A welding torch is live and the robot that carries it is earthed. This piece holds the one on the other and keeps them apart. Angles and radii are about the tool axis.

Robot side: flange to ISO 9409-1-50-4-M6, 63 mm across at its face and 70 from 6 mm behind it, with a 31.5 bore 6 deep, four M6 threads at 25 radius (45°, 135°, 225°, 315°) and a 6 mm dowel at 25 radius, 90°.

Torch side: aluminium holder, 63 mm across, with a 31.5 bore 5 deep, three M5 screws at 24 radius (0°, 180°, 258°) entering 10 mm, and a 6 mm dowel at 24 radius, 282°.

Demands:
- no metal may join the two sides, and at least 4 mm of insulation must lie between neighbouring live and earthed fasteners;
- bending up to 56 N m;
- at most 20 mm between the two faces;
- heat and spatter near an arc;
- 800 a year.

The material must insulate, stay stiff under screws and stand heat, so it is phenolic laminate, turned from rod. A thermoplastic would creep under the screw heads.

The disc is 70 across and 17 thick, with a 4 mm spigot on each face for the two bores.

Each side has its own fasteners, and none goes right through to the other metal. The four M6 heads sit on washers in 13 mm counterbores, their tops 2.4 mm below the torch's face. The M5 screws enter threaded blind holes that end 3 mm short of the flange. The dowels stand in blind holes from opposite faces. The closest live and earthed fasteners, the torch's dowel and a washer seat, keep 4.4 mm of phenolic between them.

At 56 N m one M5 may pull with about 1 kN, on a lever of 55 mm. Over 10 mm of thread this is 1,000 / (π × 5 × 10) = 6 MPa of shear.

The model, in CadQuery:

```python
"""Insulator."""

import math
import cadquery as cq


def spoke(r, angle, at=(0, 0)):
    return at[0] + r * math.cos(math.radians(angle)), at[1] + r * math.sin(math.radians(angle))


def ring(r, count, start=0, at=(0, 0)):
    return [spoke(r, start + k * 360 / count, at) for k in range(count)]


M5_PITCH, M5_DRILL = 0.8, 4.2
M6_CLEAR = 6.6
LEAD_IN = 0.5
PLAY = 0.04
TIGHT = 0.02
FLANGE_X = 117
FLANGE_D = 70
INSULATOR_END = 134
TOOL_PILOT = 31.5
PILOT_HEIGHT = 4
TOOL_PCD = 50
DOWEL_D = 6
DOWEL_LENGTH = 12
DOWEL_AT = [(0, TOOL_PCD / 2)]
HOLDER_DOWEL_AT = [spoke(24, 282)]
WASHER_SEAT, WASHER_SEAT_D = 7, 13  # in the insulator
TOOL_BOLTS_AT = ring(TOOL_PCD / 2, 4, 45)  # sunk in the insulator: no metal joins torch and arm
HOLDER_BOLTS_AT = [spoke(24, a) for a in (0, 180, 258)]
HOLDER_BOLT_D, HOLDER_BOLT_LENGTH, HOLDER_BOLT_GRIP = 5, 16, 6


def thread_depths(length, grip, pitch):
    """How deep the tap and the drill go."""
    tap = length - grip + 2 * pitch
    return tap, tap + 2 * pitch


def reamer_drill(d):
    """Stock drills go in tenths to 13, and then in halves."""
    return round(d - 0.2, 1) if d < 13 else round(d) - 0.5


t, r = INSULATOR_END - FLANGE_X, FLANGE_D / 2
pilot_r = (TOOL_PILOT - PLAY) / 2
bottom = cq.Workplane("XY")
top = cq.Workplane("XY", origin=(0, 0, t))

# Flange with a pilot on each side
body = (
    cq.Workplane("XZ")
    .polyline([
        (0, -PILOT_HEIGHT),
        (pilot_r - LEAD_IN, -PILOT_HEIGHT),
        (pilot_r, -PILOT_HEIGHT + LEAD_IN),
        (pilot_r, 0),
        (r - 1, 0),
        (r, 1),
        (r, t - 1),
        (r - 1, t),
        (pilot_r, t),
        (pilot_r, t + PILOT_HEIGHT - LEAD_IN),
        (pilot_r - LEAD_IN, t + PILOT_HEIGHT),
        (0, t + PILOT_HEIGHT),
    ])
    .close()
    .revolve(360, (0, 0, 0), (0, 1, 0))
)

# Clearance holes, and washer seats above them
body = (
    body.copyWorkplane(top)
    .pushPoints(TOOL_BOLTS_AT)
    .cboreHole(M6_CLEAR, WASHER_SEAT_D, t - WASHER_SEAT)
)

# Tapped holes for the holder
tap, drill = thread_depths(HOLDER_BOLT_LENGTH, HOLDER_BOLT_GRIP, M5_PITCH)
drill_r = M5_DRILL / 2
tapped = (
    cq.Workplane("XZ")
    .polyline([
        (0, 0),
        (HOLDER_BOLT_D / 2, 0),
        (HOLDER_BOLT_D / 2, -tap),
        (drill_r, -tap),
        (drill_r, -drill),
        (0, -drill - drill_r * math.tan(math.radians(20))),
    ])
    .close()
    .revolve(360, (0, 0, 0), (0, 1, 0))
    .val()
)
for x, y in HOLDER_BOLTS_AT:
    body = body.cut(cq.Workplane(obj=tapped.moved(cq.Location((x, y, t)))))

# Reamed holes that dowels are pressed into, with chip room
dowel_hole, depth, chip_room = DOWEL_D - TIGHT, DOWEL_LENGTH / 2, 0.6
for plane, at, way in ((bottom, DOWEL_AT, 1), (top, HOLDER_DOWEL_AT, -1)):
    for d, deep in ((dowel_hole, depth), (reamer_drill(dowel_hole), depth + chip_room)):
        body = body.copyWorkplane(plane).pushPoints(at).circle(d / 2).cutBlind(way * deep)

result = body
```
